- Lets a person turn a valve by handwheel, with at most 100 N at the rim, and must hold the valve part open when let go. Positions run along its axis from the valve's middle.
- **Segment gear:** module 2, pitch diameter 56 mm, 18 mm wide, hollowed teeth; 39.2 mm between axes. It needs 59 Nm. The greased teeth have a friction angle of about 8.5°.
- **Bearings:** 12 mm bores, one blind from −16.1 to −35.1, one open from 16.1 to 52. A bronze thrust washer, 12 × 18 × 1 mm, lies inside each. Both swing together to take this part out of the teeth.
- **Way in:** from the wheel side, through a 28 mm bore.
- **Handwheel:** 172 mm across, rim centred at 138; 12 mm bore from 100 to 134, 4 mm cross pin at 108.
- Grease inside, hosed down outside. 3,000 a year.

Holding the valve decides the thread. With one start on a 22.4 mm pitch diameter the lead angle is 5.1°, below the 8.5° friction angle, so the segment cannot drive it back. Two starts would make 10.1° and let go.

One start gives 28:1. With 37% efficiency the rim pull is 59 / 28 / 0.37 / 0.086 = 66 N, before bearing friction. The segment pushes the worm endways with 59 / 0.028 = 2,107 N. On a greased bronze washer, with a friction of 0.1 at 7.5 mm mean radius, that takes 1.6 Nm, or 18 N at the rim. The two journals carry about 1.4 kN between them and take some 10 N more. That makes 94 N: inside the 100 N, but with little to spare, so washers and journals are greased before they go in.

Thread and shaft are turned from one bar of hardened and tempered 42CrMo4, then plated. The thread is 26.4 mm across, so it passes the 28 mm bore. It is 0.5 mm thinner than a full tooth, to swing freely in and out of the hollowed teeth. That costs about 1° of play at the valve.

An O-ring groove near 50 mm keeps water out of the long bearing. Its 9 mm root is the weak section: 100 N at the rim, 88 mm further out, bends it with 8.8 Nm, or 123 MPa. The same pull twists it with 8.6 Nm, or 60 MPa in shear, which makes 161 MPa together. The tempered steel carries that easily.

CAD program (build123d, mm):

```python
"""Worm."""

from collections import namedtuple
from math import ceil, pi, radians, tan
from build123d import *

FRONT = (0, -1, 0)
CUT = Mode.SUBTRACT
Holes = namedtuple("Holes", "kind d depth way places")  # kind: drill, flat, ream, bore, tap, port (tapped, with a flat floor), or lead (the cone that leads a seal into a bore)
G18, G14, GLAND = 9.73, 13.16, 20
PITCH = {3: 0.5, 4: 0.7, 5: 0.8, 6: 1, 8: 1.25, G18: 0.907, G14: 1.337, GLAND: 1.5}
PLAY = 0.05
RING_GROOVE = 2.15
LEAD_SLOPE = tan(radians(30))
WORM_MODULE = 2
WORM_PITCH_D = 22.4
WORM_L = 30
WORM_LEAD = pi * WORM_MODULE
WORM_PLAY, WORM_PHASE = 0.5, 0.47  # the thread is thinned, to swing freely in and out of the hollowed teeth, and placed so that it does not press on them when the valve is shut
SHAFT_D = 12
ECCENTRIC_OUT = 52
HUB_END = 132
WHEEL_PIN_X = 108
WORM_STEPS = [-34, (SHAFT_D - PLAY, -WORM_L / 2), (WORM_PITCH_D + 2 * WORM_MODULE, WORM_L / 2), (SHAFT_D - PLAY, HUB_END)]
WORM_GROOVES = [(9, ECCENTRIC_OUT - 3.5, RING_GROOVE)]
WORM_HOLES = [Holes("drill", 4, SHAFT_D + 1, FRONT, [(0, SHAFT_D / 2, WHEEL_PIN_X)])]


def pilot(h):
    """Diameter and depth of the drill that makes or prepares a hole."""
    if h.kind in ("tap", "port"):
        return round(h.d - PITCH[h.d] + 0.01, 1), h.depth + 1.6 * PITCH[h.d]
    return {"ream": (ceil(2 * h.d - 1) / 2 if h.d > 13 else round(h.d - 0.2, 1), h.depth + 0.6), "bore": (ceil(2 * h.d - 1) / 2, h.depth)}.get(h.kind, (h.d, h.depth))


def drill(table):
    for h in table:
        d, depth = pilot(h)
        point = d / 2 / tan(radians(59)) if h.kind in ("drill", "ream", "tap") else 0
        side = [(d / 2 + depth * LEAD_SLOPE, 0)] if h.kind == "lead" else [(h.d / 2, 0), (h.d / 2, h.depth), (d / 2, h.depth)]
        tool = spun(dict.fromkeys([(0, 0), *side, (d / 2, depth), (0, depth + point)]))
        with Locations(*[Plane(p, z_dir=h.way) for p in h.places]):
            add(tool, mode=CUT)


def rounded(points):
    """A polygon; a third number rounds that corner."""
    with BuildSketch() as sketch:
        with BuildLine():
            Polyline([p[:2] for p in points], close=True)
        make_face()
        for p in points:
            if p[2:]:
                fillet(sketch.vertices().sort_by_distance((*p[:2], 0))[0], p[2])
    return sketch.sketch


def spun(points):
    with BuildPart() as part:
        with BuildSketch(Plane.XZ):
            add(rounded(points))
        revolve()
    return part.part


def contour(steps, edge=0.4):
    """Radius and height along a shaft, from its start and the diameter and end of each step; outer corners are chamfered."""
    points, z, sizes = [], steps[0], [0, *(d for d, _ in steps[1:]), 0]
    for (d, end), before, after in zip(steps[1:], sizes, sizes[2:]):
        points += [(d / 2 - edge, z), (d / 2, z + edge)] if d > before else [(d / 2, z)]
        points += [(d / 2, end - edge), (d / 2 - edge, end)] if d > after else [(d / 2, end)]
        z = end
    return [(0, steps[0]), *points, (0, z)]


def groove(grooves):
    for root, z, width in grooves:
        add(ring(root, root + 12, width, z), mode=CUT)


def ring(bore, outside, height, z=0):
    return spun([(bore / 2, z), (outside / 2, z), (outside / 2, z + height), (bore / 2, z + height)])


def tooth_gap(module, line, z=0, play=0):
    """The gap of a rack or worm whose teeth point to +x."""
    corners = [(line + h * module, module * (pi / 4 + h * tan(radians(20))) + play / 2) for h in (-1.25, 1.2)]
    return [(x, z - w) for x, w in corners] + [(x, z + w) for x, w in corners[::-1]]


with BuildPart() as turn:
    with BuildLine():
        Helix(WORM_LEAD, WORM_LEAD, WORM_PITCH_D / 2)
    with BuildSketch(Plane.XZ):
        add(rounded(tooth_gap(WORM_MODULE, WORM_PITCH_D / 2, play=WORM_PLAY)))
    sweep(is_frenet=True)
with BuildPart() as part:
    add(spun(contour(WORM_STEPS)), rotation=(0, 0, 45))
    for k in range(-4, 3):
        with Locations((0, 0, (k + WORM_PHASE) * WORM_LEAD)):
            add(turn.part, mode=CUT)
    groove(WORM_GROOVES)
    drill(WORM_HOLES)

result = part.part
```
